- Closes the service end of an air-cooled vacuum pump and admits its cooling air, about 0.08 m³/s (estimate). No opening may pass a 12 mm test finger.
- Datum: x = 0 at the cylinder hood's end face, plus outward; z = 0 on the floor; shaft at y 15, z 146.
- That hood's outline: far side y 163.3; roof radius 690 mm, crown z 277.8 at y 0; curved floor, lowest at z 6.2.
- On the near side stands the filter housing, back face y −58. Above z 218 a block leans 21° toward +y.
- At its front the filter housing ends at x 28.5 from z 73 to 220, and at x 23 below z 69; draft takes 1.5 mm off both by its back face. The faces should line up, as should its cover's ten grooves: 7.6 mm wide, 12.85 mm apart, from z 201.5 down.
- A bearing cap, 86 mm across on the shaft's axis, has screw heads up to x 22.3.
- M5 threads at y/z −23/266, 151.5/249, −21/18, 151.5/30. A fitter opens them every 3,000 hours.
- 3,000 a year.

This is a tray with 3 mm walls that has to breathe without letting a finger in. PA6-GF30, injection moulded, gives the walls, screw bosses and slots in one piece.

- **Depth:** 23 mm at top and bottom, level with the filter housing's lower end. That alone would put the inside at x 20, and the cap's screw heads reach 22.3. A band raised to 28.5 mm clears them by 3 mm and lines up with the housing's upper end. Both levels match the housing's front; at its back face, beside the hood, the housing's draft leaves a step of 1.5 mm, so the faces don't line up there. Both levels must drop by 1.5 mm, to 21.5 and 27 mm; the band then still clears the screw heads by 27 − 3 − 22.3 = 1.7 mm.
- **Air:** ten louvres, 110 x 7.6 mm, follow the filter cover's grooves. Fourteen vents, 18 mm long, add air through the far side. Together they open about 98 cm², so air enters at 0.08 / 0.0098 = 8 m/s.
- **Mould:** the vents run out to the rim and the louvres face the pull, so no slides are needed.
- **Screws:** four bosses carry the clamping force straight to the cylinder hood. The heads sit in pockets 5.5 mm deep, below the surface.

Shallow grooves carry the louvres' lines on to the far edge.

The part in FreeCAD (millimetres):

```python
"""End hood. X, Y and Z here are y, z and x of the datum above."""

from math import atan2, cos, degrees, radians, sin, sqrt, tan

import FreeCAD as App
import Part
from FreeCAD import Vector

DRAFT = 1
HALF_W = 165
ARCH_R = 690
CROWN = 303
BACK_Y = -58
RIGHT = 220.5
BAND_Z = 72
TOP = 220
PAD_Z = 218
GROOVE_TOP, GROOVE_PITCH, GROOVE_W = 201.5, 12.85, 7.6
GROOVE_Z = [GROOVE_TOP - GROOVE_PITCH * k for k in range(10)]
BLOCK_Z = PAD_Z
BLOCK_LEAN = 22
BACK_LEAN = BLOCK_LEAN - DRAFT
HOOD_L, HOOD_WALL, HOOD_DRAFT, HOOD_CROWN, BELLY, BELLY_R = 192, 3, 0.5, 279.5, 4.5, 1000
END_H = 23
END_BAND = RIGHT - HOOD_L
END_SCREWS = [(-23, 266), (151.5, 249), (-21, 18), (151.5, 30)]
LOUVRE_Y = (-38, 72)
VENT_Z, VENT_L = [GROOVE_TOP - GROOVE_PITCH * k for k in range(-1, 13)], 18  # more louvres in the far side
HOOD_GAP = 1  # to the castings round it


def slope(angle):
    return tan(radians(angle))


def heading(start, end):
    """The direction from one point to another in XY, from 0 to 360 degrees."""
    return degrees(atan2(end.y - start.y, end.x - start.x)) % 360


def rect(xs, ys, z, inset=0):
    x0, x1 = xs[0] + inset, xs[1] - inset
    y0, y1 = ys[0] + inset, ys[1] - inset
    return Part.makePolygon([Vector(x0, y0, z), Vector(x1, y0, z), Vector(x1, y1, z), Vector(x0, y1, z), Vector(x0, y0, z)])


def drafted(xs, ys, z0, z1, angle=DRAFT):
    """The rectangle at z0, narrowing on its way to z1."""
    return Part.makeLoft([rect(xs, ys, z0), rect(xs, ys, z1, abs(z1 - z0) * slope(angle))], True, True)


def bosses(points, d, z0, z1, angle=DRAFT):
    """Round bosses, d across at z1, that widen toward their roots at z0."""
    h = abs(z1 - z0)
    way = Vector(0, 0, 1 if z1 > z0 else -1)
    return [Part.makeCone(d / 2 + h * slope(angle), d / 2, h, Vector(x, y, z0), way) for x, y in points]


def groove_cutters(xs, z, depth=1):
    """The ten grooves that run across the filter cover and the end hood."""
    grooves = []
    for y in GROOVE_Z:
        wide, narrow = GROOVE_W / 2 + depth, GROOVE_W / 2 - depth
        points = [(y - wide, z + depth), (y - narrow, z - depth), (y + narrow, z - depth), (y + wide, z + depth)]
        profile = Part.makePolygon([Vector(xs[0], *p) for p in points + points[:1]])
        grooves.append(Part.Face(profile).extrude(Vector(xs[1] - xs[0], 0, 0)))
    return grooves


def outline(arcs, z):
    """The arcs and the straight lines between them at height z, drawn in by the draft."""
    curves = [
        Part.makeCircle(radius - z * slope(DRAFT), centre + Vector(0, 0, z), Vector(0, 0, 1), start, end)
        for centre, radius, start, end in arcs
    ]
    edges = []
    for curve, following in zip(curves, curves[1:] + curves[:1]):
        edges.append(curve)
        p = curve.valueAt(curve.LastParameter)
        q = following.valueAt(following.FirstParameter)
        if p.distanceToPoint(q) > 0.001:
            edges.append(Part.LineSegment(p, q).toShape())
    return Part.Wire(edges)


def end_hood_body(inset):
    """The outside of the end hood, or with an inset its room."""
    r = 3 if not inset else 1.5
    less = HOOD_L * slope(HOOD_DRAFT) + inset
    left = BACK_Y + HOOD_GAP + inset + r
    right = HALF_W - less - r
    belly_r = BELLY_R - less
    belly = Vector(0, BELLY + BELLY_R, 0)
    crown = Vector(0, HOOD_CROWN - less - ARCH_R, 0)

    # centres of the corner fillets
    low_left = Vector(left, belly.y - sqrt((belly_r - r) ** 2 - left ** 2), 0)
    low_right = Vector(right, belly.y - sqrt((belly_r - r) ** 2 - right ** 2), 0)
    top_right = Vector(right, crown.y + sqrt((ARCH_R - r) ** 2 - right ** 2), 0)
    bend = Vector(left, BLOCK_Z - r * slope(BACK_LEAN / 2), 0)
    lean = Vector(sin(radians(BACK_LEAN)), cos(radians(BACK_LEAN)), 0)
    w = bend - crown
    along = w.dot(lean)
    top_left = bend + lean * (sqrt(along ** 2 - w.dot(w) + (ARCH_R - r) ** 2) - along)

    a1, a2 = heading(belly, low_left), heading(belly, low_right)
    a3, a4 = heading(crown, top_right), heading(crown, top_left)
    arcs = [
        (belly, belly_r, a1, a2),
        (low_right, r, a2, 360),
        (top_right, r, 0, a3),
        (crown, ARCH_R, a3, a4),
        (top_left, r, a4, 180 - BACK_LEAN),
        (bend, r, 180 - BACK_LEAN, 180),
        (low_left, r, 180, a1),
    ]
    body = Part.makeLoft([outline(arcs, 0), outline(arcs, END_BAND + 1)], True, True)

    # the raised band
    step = END_BAND - END_H
    low, high = BAND_Z - 3 + inset / 2, TOP - inset / 2
    points = [
        (0, 0),
        (CROWN, 0),
        (CROWN, END_H - inset),
        (high, END_H - inset),
        (high - step, END_BAND - inset),
        (low + step, END_BAND - inset),
        (low, END_H - inset),
        (0, END_H - inset),
    ]
    band = Part.makePolygon([Vector(-2 * HALF_W, *p) for p in points + points[:1]])
    return body.common(Part.Face(band).extrude(Vector(4 * HALF_W, 0, 0)))


def end_vents():
    return [drafted((HALF_W - 10, HALF_W + 2), (z - GROOVE_W / 2, z + GROOVE_W / 2), 0, VENT_L) for z in VENT_Z]


hood = end_hood_body(0).cut(end_hood_body(HOOD_WALL))
hood = hood.fuse(bosses(END_SCREWS, 12, END_H - 1, 0)).removeSplitter()
hood = hood.cut(groove_cutters((LOUVRE_Y[1] - 1, HALF_W), END_BAND, 0.8))
hood = hood.cut([
    drafted(LOUVRE_Y, (z - GROOVE_W / 2, z + GROOVE_W / 2), END_BAND, END_BAND - HOOD_WALL, angle=3)
    for z in GROOVE_Z
])
hood = hood.cut(end_vents())
hood = hood.cut(bosses(END_SCREWS, 9.5, END_H, END_H - 5.5, 2))
hood = hood.cut(bosses(END_SCREWS, 5.5, 0, END_H - 5, 0.6))

result = hood.removeSplitter()
Part.show(result)
```
